Road dust must not enter a robot's joint drive where a cable socket passes its rear cover. The socket stands on a round circuit board, 110 mm across and 1.6 thick. It is 30.6 wide and 11.8 high, and its mouth lies 52 from the drive's axis. The cover's opening is 34.6 wide, starts 46 from the axis and runs out through the rim. It is cut down to the level of the board's front face. Inside, the cover's bore over the board is 112.6. Above the board's rear face the cover's roof begins at 12 and ends at 13.6; outside, the cover is 128 across with an 8 mm bevel. The last 4 mm of the socket's top must stay free for the plug's latch. The seal has to stay in place when plugs are pulled. It sees outdoor air and motor warmth, and 240 are used a year.

The gap round the socket is 2 mm, and it follows a bevelled, round cover, so a cut strip would not fill it. I mould the gasket in EPDM, which stands weather and warmth. It is 0.25 mm oversize at the socket and at the cover's opening, so both faces are squeezed.

Two cheeks stand beside the socket, a bridge crosses its top behind the latch, and a sill closes the opening below, over the board's edge. A lip reaches 1 mm under the cover's roof, so a pulled plug can't drag the gasket out. The foot is glued to the board, as nothing presses it down there. Its outside follows the cover's bevel.

The bridge ends 47.75 from the axis. The cover's opening pushes it out by up to 0.25 mm, so it stops at 48, where the latch's 4 mm begin. With the same 0.25 mm oversize here as at the socket's sides, it would end at 48.25. It would then cover 0.25 mm of the top that must stay free, and up to 0.5 mm once the opening pushes on it.

The piece stands flat on the board, and that face is the mould's parting. A plain two-plate mould is then enough: the lower half, on the board's side, forms the socket's room, which the bridge covers from above.

CAD program (build123d, mm):

```python
"""Large outlet gasket. It lies upside down here: Z is the drive's axis, the board's rear face is at z = -77.9 and the cover's roof lies below it. The socket's mouth faces -X."""

import math
from dataclasses import dataclass
from build123d import *

CAP_HEAD = {2: (3.8, 1.5), 2.5: (4.5, 2), 3: (5.5, 2.5), 4: (7, 3), 5: (8.5, 4), 6: (10, 5), 8: (13, 6)}  # head, key
BEARING = {"6700": (10, 15, 4), "6802": (15, 24, 5), "6002": (15, 32, 9), "GE12C": (12, 22, 7)}  # bore, outside, width of the outer ring


@dataclass(unsafe_hash=True)
class Drive:
    """One size of joint drive. Z is its axis: the mounting face at 0, the output above, the body below."""
    name: str
    d: float
    nose: float  # output face over mounting face
    spigot: float  # centres the case in its bracket
    pilot: float  # centres the link on the output
    mount: tuple  # screws: count, circle, thread, length
    output: tuple
    tie: tuple
    dowel: float
    seat: float  # what the link leaves under the heads of the output screws
    seal: tuple  # bore, outside, width
    roller: tuple
    gear: tuple
    lug: tuple  # on the ring gear: width, thickness, circle
    stator: tuple
    magnet: float  # wall of the magnet ring
    bearing: str
    sun: float  # shank
    board: float
    board_holes: tuple
    phase_pins: tuple  # pitch, distance from the axis, diameter
    pins: int  # contacts for each pole of the supply
    ratio: int
    rated: float
    peak: float
    speed: float
    lift: float = 0  # seal and bearing lie so much further forward, the seal within the spigot
    clamp: tuple = ()  # class 12.9 screws through the lugs: thread, length; without them the tie screws clamp the output bearing
    branch: int = 0  # columns of contacts in the outlet for a fused branch

    def __post_init__(self):
        self.ball = BEARING[self.bearing]
        self.compact = self.d < 80  # its sockets stand upright; those of the others lie at the rim
        self.headroom = 3.3 if self.compact else 12  # over the board
        self.z_roller = self.lift - self.seal[2] - 0.5
        self.z_gear = self.z_roller - self.roller[2]
        self.z_plate = self.z_gear - CARRIER_T + self.lift
        self.z_hub = self.z_gear + self.roller[2] / 2
        self.z_wall = self.z_gear - self.gear[2] - (CLAMP_GAP if self.clamp else 0)
        self.z_split = self.z_wall - 1.5
        self.z_stator = self.z_wall - self.ball[2] - 1.5
        self.z_shield = self.z_stator - self.stator[2] - 1.5
        self.z_cover = self.z_shield - 1.5
        self.z_back = self.z_cover - 1
        self.z_board = self.z_back - BOARD_GAP
        self.z_tie = self.z_board - BOARD_T - 2.2
        self.z_end = self.z_board - BOARD_T - self.headroom - COVER_T


BOARD_GAP = 4.5
BOARD_T = 1.6
COVER_T = 1.6
CARRIER_T = 4
CLAMP_GAP = 0.3
NOTCH_WALL = 1.2
COVER_BEVEL = 8
LARGE = Drive("Large", 128, 10, 98, 36, (6, 114, 5, 12), (6, 54, 6, 35), (6, 121, 3, 45), 6, 4.7, (78, 90, 4.5), (70, 100, 13), (92, 102, 21), (8.4, 7, 110), (92, 115, 22), 4,
              "6802", 10, 110, ((40, 26), (-40, 26), (-40, -26), (40, -26)), (13, 49, 2), 4, 20, 110, 330, 720, clamp=(4, 16), branch=2)
SOCKET_PITCH = 4.2
SOCKET_H = 11.8
NANO_PITCH, NANO_W = 2.5, 8.9  # Nano-Fit: between pins, and across the rows
GASKET_T, GASKET_BITE, GASKET_LIP = 2, 0.25, 1  # the gap that it fills round a socket; its squeeze at each face; how far it reaches under the cover
X, Y, Z = Vector(1, 0, 0), Vector(0, 1, 0), Vector(0, 0, 1)
CUT, KEEP = Mode.SUBTRACT, Mode.INTERSECT


def outline(corners, radius=0):
    """A sketch through corners (u, v) or (u, v, size): a size over 0 is a radius, under 0 a chamfer."""
    ends = []
    for k, c in enumerate(corners):
        here, size = Vector(c[:2]), c[2] if len(c) > 2 else radius
        a, b = ((Vector(corners[(k + i) % len(corners)][:2]) - here).normalized() for i in (-1, 1))
        half = math.radians(a.get_angle(b)) / 2
        back = size / math.tan(half) if size > 0 else -size
        ends.append((here + a * back, here + (a + b).normalized() * (size / math.sin(half) - size) if size > 0 else None, here + b * back))
    return closed(ends)


def closed(ends):
    edges = []
    for k, (first, mid, last) in enumerate(ends):
        if (first - ends[k - 1][2]).length > 1e-6:
            edges.append(Edge.make_line(ends[k - 1][2], first))
        if (last - first).length > 1e-6:
            edges.append(Edge.make_line(first, last) if mid is None else Edge.make_three_point_arc(first, mid, last))
    face = Face(Wire(edges))
    return face if face.normal_at().Z > 0 else -face


def oblong(u0, u1, v0, v1, radius=0):
    return outline([(u0, v0), (u1, v0), (u1, v1), (u0, v1)], radius)


def disc(d, u=0, v=0):
    return Face(Wire.make_circle(d / 2, Plane((u, v, 0))))


def prism(sketches, axis, a, b, mode=Mode.ADD):
    """Extrudes from a to b along "x" (sketch in y, z), "y" (x, z) or "z" (x, y)."""
    plane, way = {"x": (Plane.YZ, X), "y": (Plane.XZ, Y), "z": (Plane.XY, Z)}[axis]
    faces = [Pos(way * a) * plane.location * f for s in (sketches if isinstance(sketches, list) else [sketches]) for f in s.faces()]
    return extrude(faces, amount=abs(b - a), dir=way * math.copysign(1, b - a), mode=mode)


def turned(profile, at=Location(), mode=Mode.ADD):
    """Revolves corners (diameter, z) or (diameter, z, size) about Z."""
    return revolve(at * Plane.XZ.location * outline([(c[0] / 2, *c[1:]) for c in profile]), Axis.Z.located(at), mode=mode)


def socket_mouth(s):
    """From the axis to the mouths of the two sockets."""
    return s.board / 2 - (4 + s.pins * NANO_PITCH / 2 if s.compact else 3)


def socket_nets(s):
    """By pin, for the inlet and the outlet. An outlet at the rim also has a branch with a fuse of its own, for the thinner cables."""
    rows = lambda more: ["+48V"] * s.pins + more + ["CANH"] + ["GND"] * s.pins + more + ["CANL"]
    return rows([]), rows(["BRANCH48V"] * s.branch)


def socket_outline(s, k, grow):
    """The inlet (k = 1) or the outlet (-1) from behind, as far as the cover leaves it bare; at the rim, with the way of its plug."""
    x, columns = socket_mouth(s), len(socket_nets(s)[k < 0]) // 2
    if s.compact:
        u, v = (columns * NANO_PITCH + 1) / 2 + grow, NANO_W / 2 + grow
        return oblong(k * x - u, k * x + u, -v, v, max(0, grow + 0.1))
    v = (columns * SOCKET_PITCH + 1.2) / 2 + grow
    return oblong(k * (x - 4 - grow), k * s.d, -v, v, max(0, grow + 0.1))


def tie_notch(s):
    return CAP_HEAD[s.tie[2]][0] + 0.5


def cover_outside(s):
    panel = round(0.6 * s.d)
    face = [(s.d, s.z_end, -3), (0, s.z_end)] if s.compact else [(s.d, s.z_end, -COVER_BEVEL), (panel + 1, s.z_end), (panel, s.z_end + 0.4), (0, s.z_end + 0.4)]
    return [(0, s.z_cover), (s.d, s.z_cover, -0.3), *face]


def cover_bore(s):
    """Over the board the bore steps in, to leave a wall behind the notches for the tie screws' heads."""
    return s.tie[1] - tie_notch(s) - 2 * NOTCH_WALL


s = LARGE
k = -1

with BuildPart() as p:
    top, bare = s.z_board - BOARD_T, socket_outline(s, k, -GASKET_BITE)
    socket = bare if s.compact else Pos(-10 * k, 0) * bare
    prism((socket_outline(s, k, GASKET_T + GASKET_LIP) & disc(cover_bore(s) - 3.4)) - socket, "z", top, s.z_end + COVER_T + 0.2)
    prism(socket_outline(s, k, GASKET_T + GASKET_BITE), "z", top if s.compact else s.z_board + GASKET_BITE, s.z_end)
    turned(cover_outside(s), mode=KEEP)
    prism(disc(s.board - 2 * GASKET_BITE), "z", s.z_cover, top, CUT)
    prism(bare if s.compact else Pos(-2 * k * GASKET_BITE, 0) * bare, "z", top, s.z_end, CUT)  # the bridge stays off the latch, even when the cover's opening pushes it out
    prism(socket, "z", top, top - SOCKET_H + GASKET_BITE, CUT)

result = p.part
```
